Design a cross-member for a machine cabinet. It joins two side rails whose inner faces are 1,420 mm apart; each rail is 80 mm high, with slots 20 and 60 mm above its underside. Two of these members lie under a steel deck and two under the cabinet floor, flush with the rails. Deck or floor is bolted down 360 and 1,160 mm from one rail, and those points may shift in later versions. The worst share of the deck's load is 1 kN, spread along the member. It works indoors, in the dry. Yearly need: 144.

Stiffness matters more than strength here. I use 40 x 80 mm slotted 6063 profile, standing on its narrow side. Its second moment is about 84 cm⁴, so 1 kN spread over 1,420 mm bends the bare bar by about 0.65 mm. Laid flat it would sag four times as much.

The bar is sawn to 1,420 mm and its two cores are tapped M8, 24 mm deep, at both ends. That puts two screws, 40 mm apart, in line with the side rails' slots. I drill nothing for deck or floor: nuts slide along the bar's own slot to wherever the bolts are, so a changed deck doesn't change this piece.

CAD program (build123d, mm):

```python
"""Bearer."""

import itertools
from build123d import *

UP = (0, 0, 1)
DOWN = (0, 0, -1)
NX = (-1, 0, 0)
NY = (0, -1, 0)


def pm(size):
    return -size, size


def grid(x, y, z=0):
    """Every point with one of these x, y and z."""
    return list(itertools.product(*(v if isinstance(v, (tuple, list)) else (v,) for v in (x, y, z))))


def level(points, z, x=0, y=0):
    """The same pattern on another face, shifted by x and y."""
    return [(p[0] + x, p[1] + y, z) for p in points]


PITCH = {3: 0.5, 4: 0.7, 5: 0.8, 6: 1, 8: 1.25, 10: 1.5, 12: 1.75, 16: 2}
CLEAR = {3: 3.4, 4: 4.5, 5: 5.5, 6: 6.6, 8: 9, 10: 11, 12: 13.5}
COUNTERBORE = {3: 6.5, 4: 8, 5: 10, 6: 11, 8: 15, 10: 18}
SHEET_BREAK = 0.3
BAR, SLOT, LIP, SLOT_INSIDE, SLOT_FLOOR, SLOT_DEPTH = 40, 8.2, 4, 20, 14, 11
HALF = BAR / 2
CORE = 6.8
CORE_TAP = 24
KEY_HOLE = 6.5
WIDTH = 1500
SPAN = WIDTH - 2 * BAR
FEATURES = []  # each feature as it is cut, for the shop's programs


def feature(kind, **sizes):
    FEATURES.append(dict(sizes, kind=kind))


def bosses(points, d, length, way=UP, mode=Mode.ADD):
    with Locations(*(Plane(p, z_dir=way) for p in points)):
        Cylinder(d / 2, length, align=(Align.CENTER, Align.CENTER, Align.MIN), mode=mode)


def holes(points, d, depth, way=DOWN, kind="drill", lead=0, **more):
    """lead: the width of the chamfer at the mouth."""
    bosses(points, d, depth, way, Mode.SUBTRACT)
    if lead:
        with Locations(*(Plane(p, z_dir=way) for p in points)):
            Cone(d / 2 + lead, d / 2 - 1, lead + 1, align=(Align.CENTER, Align.CENTER, Align.MIN), mode=Mode.SUBTRACT)
    feature(kind, points=points, d=d, depth=depth, way=way, lead=lead, **more)


def tapped(points, m, depth, way=DOWN, pitch=None, blind=False):
    pitch = pitch or PITCH[m]
    core = CORE if m == 8 else m - pitch
    if blind:
        bosses(points, core, depth + 2 * pitch, way, Mode.SUBTRACT)
    holes(points, m, depth, way, "tap", pitch=pitch, core=core, blind=blind)


def plate(outline, t):
    extrude(outline, t, dir=UP)
    feature("plate", outline=outline, t=t)


def slotted_bar(length, nx=1, ny=1):
    """A length of slotted profile along z, nx by ny modules. Gives its cores."""
    xs, ys = ([BAR * (k - (n - 1) / 2) for k in range(n)] for n in (nx, ny))
    taper = SLOT_DEPTH - (SLOT_INSIDE - SLOT_FLOOR) / 2
    side = [(SLOT / 2, 0), (SLOT / 2, LIP), (SLOT_INSIDE / 2, LIP), (SLOT_INSIDE / 2, taper), (SLOT_FLOOR / 2, SLOT_DEPTH)]
    mouths = [Location((x, -s * ny * HALF), 90 - 90 * s) for x in xs for s in pm(1)] + [Location((s * nx * HALF, y), 90 * s) for y in ys for s in pm(1)]
    with BuildSketch() as section:
        RectangleRounded(nx * BAR, ny * BAR, 2)
        with Locations(*mouths):
            Polygon(*side, *((-x, y) for x, y in side[::-1]), align=None, mode=Mode.SUBTRACT)
        with Locations(*grid(xs, ys)):
            Circle(CORE / 2, mode=Mode.SUBTRACT)
        with Locations(*grid(pm(nx * HALF - 5), pm(ny * HALF - 5))):
            Rectangle(6, 6, mode=Mode.SUBTRACT)
        if ny > 1:
            Rectangle(nx * BAR - 6, 15, mode=Mode.SUBTRACT)
        if nx > 1:
            for w, h in ((15, 74), (52, 24), (24, 52)):
                Rectangle(w, h, mode=Mode.SUBTRACT)
    plate(section.sketch, length)
    return grid(xs, ys)


def tapped_ends(points, length, m=8, depth=CORE_TAP):
    tapped(points, m, depth, UP, blind=True)
    tapped(level(points, length), m, depth, DOWN, blind=True)


def key_holes(ys, zs):
    """Ways for the key to the core screws of the bars that butt against this one."""
    holes(grid(HALF, ys, zs), KEY_HOLE, BAR, NX)


def bolt_ways(zs, height=BAR):
    """A bolt passes down through the bar; its head goes through the lips and bears on the slot's floor."""
    holes(grid(0, height / 2, zs), COUNTERBORE[8], LIP + 1, NY, lead=SHEET_BREAK)
    holes(grid(0, height / 2 - SLOT_DEPTH, zs), CLEAR[8], height - SLOT_DEPTH, NY)


length = SPAN
ny = 2
bolts = ()
keys = ()

with BuildPart() as part:
    tapped_ends(slotted_bar(length, 1, ny), length)
    if bolts:
        bolt_ways(bolts)
    if keys:
        key_holes(0, keys)

result = part.part
```
